- Guides a loose equipment tray into line when an end disc is pushed against it, so that two screws find their nuts.
- Datum: the disc's inner face, z toward the tray.
- Disc: 3 mm aluminium sheet with a 6 mm reamed hole. The part stays in it for good.
- Tray: a 2 mm end flange that finishes flat on the disc, with a 10.2 mm hole for this part.
- Before it is lifted the tray hangs 2.9 mm low. About 10 N rests on two of these parts.
- The screws are M3 in 3.4 mm holes, so 0.2 mm is the most that may remain.
- Dry air inside a sealed hull. Fitted once, used at each service.
- 240 a year.

The hole's edge starts 2.9 mm out of line, and the tip must still enter. The tip is 2.5 mm across in a 10.2 mm hole, which forgives (10.2 - 2.5) / 2 = 3.85 mm.

From there a cone 10 mm long grows to the full 10 mm and lifts the tray as the disc is pushed home. Its flank leans about 21 degrees, so a light hand push raises 10 N. The last 3 mm next to the disc are parallel. They fill the 2 mm flange and leave 0.1 mm of play all round, half of what the screws allow.

The shank is 6.04 mm, pressed into the reamed 6 mm hole and as long as the sheet is thick. The 10 mm shoulder stops it square. It is turned in one setting from 6061 bar: light, hard enough for occasional sliding, and at no risk of corrosion in dry air.

The part in FreeCAD (millimetres):

```python
"""Pilot pin."""

import FreeCAD as App
import Part
from FreeCAD import Vector

DISC_T = 3
PILOT_D, PILOT_FULL, PILOT_L, PILOT_TIP, PILOT_SHANK = 10, 3, 13, 2.5, 6       # two cones lift the tray's free end until the screws meet their nuts

shank_r = (PILOT_SHANK + 0.04) / 2
chamfer = 0.3

lead_in = Part.makeCone(shank_r - chamfer, shank_r, chamfer, Vector(0, 0, -DISC_T))
shank = Part.makeCylinder(shank_r, DISC_T - chamfer, Vector(0, 0, -DISC_T + chamfer))
body = Part.makeCylinder(PILOT_D / 2, PILOT_FULL)
tip = Part.makeCone(PILOT_D / 2, PILOT_TIP / 2, PILOT_L - PILOT_FULL, Vector(0, 0, PILOT_FULL))

pin = body.multiFuse([lead_in, shank, tip]).removeSplitter()

result = pin
Part.show(result)
```
